The piston of a 40 mm air cylinder is split across its middle, so that a ring magnet (36 outside, 25 inside, 3 thick) and a guide ring (40 × 36 × 4) can be trapped inside. Both halves are to be the same part. Datum: the joint face.

Each half sits on a 9.96 mm stud and carries a U-ring 40 × 32 × 3.25 facing its own chamber, and an O-ring 10 × 1.5 on the stud. On its outer side lies a buffer ring, 30 mm across with a 2 mm base, and inside that a cushion boss with a 17 mm foot. The boss presses 5.5 mm from the datum with about 7.5 kN. The piston's outer face is 7.5 mm from the datum.

Pressure: 12 bar from either side. The metal itself must never touch the bore. The magnet is brittle and must not be squeezed. 6,000 a year.

The halves meet metal to metal on a ring inside the magnet, so the clamp force passes the magnet by. Magnet and guide ring each get 0.15 mm of play on either side. The magnet's rim also backs the guide ring.

Outside, the half is 39.6 mm, so the guide ring touches the bore and the metal does not. The U-ring's groove is 3.5 mm wide. The web behind it is 1.45 mm thick at its root and reaches out 3.8 mm. At 12 bar it bends at about 25 MPa, and 6061-T6 yields near 276.

A recess 30 mm wide and 2 mm deep holds the buffer, and a 12.3 mm counterbore below it the O-ring. The boss's foot bears on the ring left between, about 80 mm²: 7,500 / 80 = 94 MPa.

Everything is round, so it is turned from bar. Bore, grooves and guide ring seat are cut in one chucking to run true; only the parted face, with its recess and counterbore, needs a second.

CAD program (build123d, mm):

```python
"""Piston half. Origin in the middle of the piston; the half lies above."""

from build123d import *

LEAD = 0.3  # lead-in of holes and spigots
HALF_L = 7.5
PISTON_D = 39.6
U_RING_D, U_RING_FROM, U_RING_W = 32, 3.1, 3.5
WEAR_RING_D, WEAR_RING_W = 36, 4
MAGNET_HOLE = 25
MAGNET_W = 3
RING_PLAY = 0.15  # each side of magnet and wear ring
STUD_D = 10
STUD_SEAL_D, STUD_SEAL_W = 12.3, 2  # for O-ring 10 x 1.5
BUFFER_D = 30
BUFFER_T = 2
MAGNET_SEAT_D = MAGNET_HOLE - 2 * RING_PLAY
DOWN = (Align.CENTER, Align.CENTER, Align.MAX)
CUT = Mode.SUBTRACT


def outline(corners, plane=Plane.XY):
    """A sketch through corners (u, v) or (u, v, radius)."""
    with BuildSketch(plane) as sketch:
        with BuildLine():
            Polyline(*[c[:2] for c in corners], close=True)
        make_face()
        for u, v, *radius in corners:
            if radius and radius[0]:
                fillet(sketch.vertices().sort_by_distance((u, v, 0))[0], radius[0])
    return sketch.sketch


def half_section(corners):
    """The sketch that a round piece is revolved from; corners are (diameter, z)."""
    return outline([(d / 2, *rest) for d, *rest in corners], Plane.XZ)


def bored(d, depth, lead=0.0):
    """A flat-bottomed hole down from each current place, with a lead-in chamfer."""
    Cylinder(d / 2, depth, align=DOWN, mode=CUT)
    if lead:
        Cone(d / 2, d / 2 + lead, lead, align=DOWN, mode=CUT)


floor, play = HALF_L - BUFFER_T, RING_PLAY
with BuildPart() as half:
    revolve(half_section([
        (STUD_D, 0), (MAGNET_SEAT_D, 0), (MAGNET_SEAT_D, MAGNET_W / 2 + play), (WEAR_RING_D, MAGNET_W / 2 + play),
        (WEAR_RING_D, WEAR_RING_W / 2 + play), (PISTON_D, WEAR_RING_W / 2 + play), (PISTON_D, U_RING_FROM),
        (U_RING_D, U_RING_FROM), (U_RING_D, U_RING_FROM + U_RING_W), (PISTON_D, U_RING_FROM + U_RING_W),
        (PISTON_D, HALF_L - LEAD), (PISTON_D - 2 * LEAD, HALF_L), (STUD_D, HALF_L)]))
    with Locations((0, 0, HALF_L)):
        bored(BUFFER_D, BUFFER_T, LEAD)
    with Locations((0, 0, floor)):
        bored(STUD_SEAL_D, STUD_SEAL_W, LEAD)

result = half.part
```
